Opera glasses with axes 62.5 mm apart need a piece at each eye that holds the eye lens, rests against the face and clamps a 2 mm moving plate to the drawtube, 4000 a year. From the plate's rear face, the datum, the plate has a 20.1 mm hole, and the drawtube ahead of it a 20.1 mm pilot 1 mm deep and an M20 × 0.5 thread reaching 6.9 mm. The lens, 12 mm across and 3.2 mm thick at its rim, has its flat face 9.2 mm behind the datum and is held from the front by an M13 × 0.5 ring 3.05 mm long, 2.8 mm of it ahead of the lens's rim; the beam is 15 mm wide at the drawtube's thread and 9 mm at the lens, and a 50 N push may come from behind.

Lens and drawtube have to line up, so the lens seat, both threads and the register are turned in one chucking from C360 bar. A second one shapes the rim and the dish.

The lens lies in a 12.05 mm seat against a ledge with a 10 mm hole, wider than the beam. Ahead of it come the M13 thread and a cone opening to a 17.8 mm bore, all blackened. The 20.07 mm register goes through the plate and 0.7 mm into the drawtube to centre both.

The 25.5 mm rim is rounded for the face and leaves 37 mm between the two cups for the nose. It stands 13.7 mm high, which keeps the brow 4.5 mm off the glass. Between rim and foot runs a cove of 5.3 mm radius, wide enough for a round tool. At its waist 0.8 mm of wall remains outside the M13 thread, where 50 N, even on one side of the rim, gives under 10 MPa.

The model, in CadQuery:

```python
"""Eyecup."""

import math
import cadquery as cq

EYE_T = 2
PASS, SNUG = 0.1, 0.03  # a register's bore over the thread that passes through it; the register's play
PILOT = 0.7  # how far the register reaches beyond the plate into the drawtube
CHAMFER = 0.3
LENS_PLAY, LENS_PROUD = 0.05, 1.2  # a lens in its seat, and how far its rim stands out of it
FINE = 0.5  # pitch of all the tube threads
RELIEF, RELIEF_DEEP = 1, 0.4  # behind a thread
CUP_D, CUP_RIM_R = 25.5, 1.2
CUP_H, CUP_COVE_R = 13.7, 5.3
CUP_ROLL = 60  # degrees that the rim's bead rolls on into the dish
CUP_FOOT_D, CUP_FOOT_T = 22.5, 1
CUP_THREAD, CUP_SPIGOT_L, CUP_BORE, CUP_CONE = 20, 6.5, 17.8, 3.3
EYE_HOLE, EYE_LEDGE, EYE_LAND = 10, 9.2, 0.6
EYE_LENS_D, EYE_LENS_MID, EYE_LENS_R = 12, 1.7, 12.92  # f = -25, which magnifies 3 times
KEEPER_THREAD = 13


def sag(radius, d):
    """How far a round face falls away at the diameter d."""
    return radius - math.copysign(math.sqrt(radius**2 - d**2 / 4), radius)


CUP_REGISTER = EYE_T + PILOT
KEEPER_END = EYE_LEDGE - EYE_LENS_MID - sag(EYE_LENS_R, EYE_LENS_D)
CONE_FROM = CUP_CONE - (CUP_BORE - KEEPER_THREAD) / 2


def spigot(thread, register, length, way):
    """From a flange at z = 0: the register that centres plate and drawtube, the relief and the thread, as (r, z)."""
    fit, root, top = (thread + PASS - SNUG) / 2, thread / 2 - RELIEF_DEEP, thread / 2
    points = [(fit, 0), (fit, register), (root, register), (root, register + RELIEF), (top, register + RELIEF), (top, length - RELIEF_DEEP), (root, length)]
    return [(r, way * z) for r, z in points]


rim, foot, seat = CUP_D / 2, CUP_FOOT_D / 2, (EYE_LENS_D + LENS_PLAY) / 2
thread_to = KEEPER_END + LENS_PROUD
roll = math.radians(CUP_ROLL)
roll_end = (rim - CUP_RIM_R - CUP_RIM_R * math.sin(roll), CUP_H - CUP_RIM_R + CUP_RIM_R * math.cos(roll))

cup = (
    cq.Workplane("XZ")
    .polyline([
        (EYE_HOLE / 2, EYE_LEDGE + EYE_LAND), (EYE_HOLE / 2, EYE_LEDGE), (seat, EYE_LEDGE), (seat, thread_to + CHAMFER),
        ((KEEPER_THREAD - FINE) / 2, thread_to), (KEEPER_THREAD / 2, thread_to), (KEEPER_THREAD / 2, CUP_CONE),
        (CUP_BORE / 2, CONE_FROM), (CUP_BORE / 2, -CUP_SPIGOT_L),
        *spigot(CUP_THREAD, CUP_REGISTER, CUP_SPIGOT_L, -1)[::-1], (foot, 0), (foot, CUP_FOOT_T),
    ])
    .radiusArc((rim - CUP_RIM_R, CUP_H - 2 * CUP_RIM_R), CUP_COVE_R)
    .threePointArc((rim, CUP_H - CUP_RIM_R), roll_end)
    .tangentArcPoint((EYE_HOLE / 2, EYE_LEDGE + EYE_LAND), relative=False)
    .close()
    .revolve(360, (0, 0, 0), (0, 1, 0))
)

result = cup
```
